Behind the front frame of a rack patch panel, this part closes the rear, stiffens the frame against a 50 N push on any port, and takes the earth lead. The frame's flanges have inner faces at z = 1.2 and 42.4 and run flat from y = -0.6 to -7.6, where y = 0 is the rack post face and z = 0 the frame's lower edge. Four contact plates, 105.9 mm wide from z = 6.1 to 31.7, stand in it at x = ±54 and ±162 with their rear faces at y = -11. Above each, a latch 22 mm wide reaches back to y = -11.6 from z = 38.3 upward. The lead has a ring lug for an M3 screw at x = 198, z = 35.6, fitted from the rear. Cable arms stand beyond x = ±221. The yearly need is 30,000, for dry indoor use.

A channel open to the front nests between the frame's flanges and laps them by 7 mm, enough for spot welds. Joined like this, the two sheets work as one hollow section, so 0.8 mm steel DC01 is enough here. It is made in a progressive die, with bends of two thicknesses radius, and is nickel plated after welding.

The length is 434 mm, which stays inside the arms. Four windows of 106.5 x 26.2 mm clear the contact plates by 0.3 mm all round and leave webs of 1.5 mm. Slots 24.4 mm wide, from z = 38 up through the top flange, let the latches stand through the wall. A 9 mm notch cuts through the bottom flange below each.

A 0.8 mm wall would hold fewer than two M3 threads. The earth hole is therefore drawn 1 mm inward and tapped, giving 1.8 mm of thread. Its collar stays 1.7 mm from the window and 2.5 mm from the bend, so drawing it distorts neither.

The model, in FreeCAD:

```python
"""Back channel."""

import FreeCAD as App
import Part
from FreeCAD import Vector

CUT_PLAY = 0.3
HEIGHT = 43.6
STEEL, BEND_R = 1.2, 0.6
HOLDER_PITCH = 108
HOLDER_XS = [(i - 1.5) * HOLDER_PITCH for i in range(4)]
BACK_T, BACK_R, BACK_L, BACK_Y = 0.8, 1.6, 434, -11
BACK_SLOT_W, BACK_SLOT_Z, DRAIN_W = 24.4, 38, 9  # round the top latch, and a notch below it
EARTH_X, EARTH_Z, EARTH_THREAD = 198, 35.6, 3
COLLAR_H = 1  # drawn inward and tapped for the earth screw
PLATE_W = 105.9
PLATE_Z = (6.1, 31.7)


def block(width, y, z, xs=(0,)):
    """Boxes of one width over the ranges y and z, one at each of xs."""
    return [
        Part.makeBox(width, y[1] - y[0], z[1] - z[0], Vector(x - width / 2, y[0], z[0]))
        for x in xs
    ]


def rounded(y, z, radius):
    """A box of the full length, its two long edges at the back rounded."""
    box = block(BACK_L, y, z)[0]
    edges = [
        e for e in box.Edges
        if e.BoundBox.XLength > 1 and e.CenterOfMass.y < y[0] + 0.01
    ]
    return box.makeFillet(radius, edges)


low, top, wall = STEEL + BACK_T, HEIGHT - STEEL - BACK_T, BACK_Y + BACK_T
inside = rounded((wall, 0), (low, top), BACK_R)
p = rounded((BACK_Y, -BEND_R), (STEEL, HEIGHT - STEEL), BACK_R + BACK_T).cut(inside)

window = (PLATE_W + 2 * CUT_PLAY, (PLATE_Z[0] - CUT_PLAY, PLATE_Z[1] + CUT_PLAY))
for width, z in window, (BACK_SLOT_W, (BACK_SLOT_Z, HEIGHT)), (DRAIN_W, (0, STEEL + BACK_T + BACK_R)):
    p = p.cut(block(width, (BACK_Y, 0), z, HOLDER_XS))

earth = Vector(EARTH_X, BACK_Y, EARTH_Z)
inward = Vector(0, 1, 0)
collar = Part.makeCylinder((EARTH_THREAD + BACK_T) / 2, BACK_T + COLLAR_H, earth, inward)
thread = Part.makeCylinder(EARTH_THREAD / 2, BACK_T + COLLAR_H, earth, inward)

result = p.fuse(collar).cut(thread).removeSplitter()
Part.show(result)
```
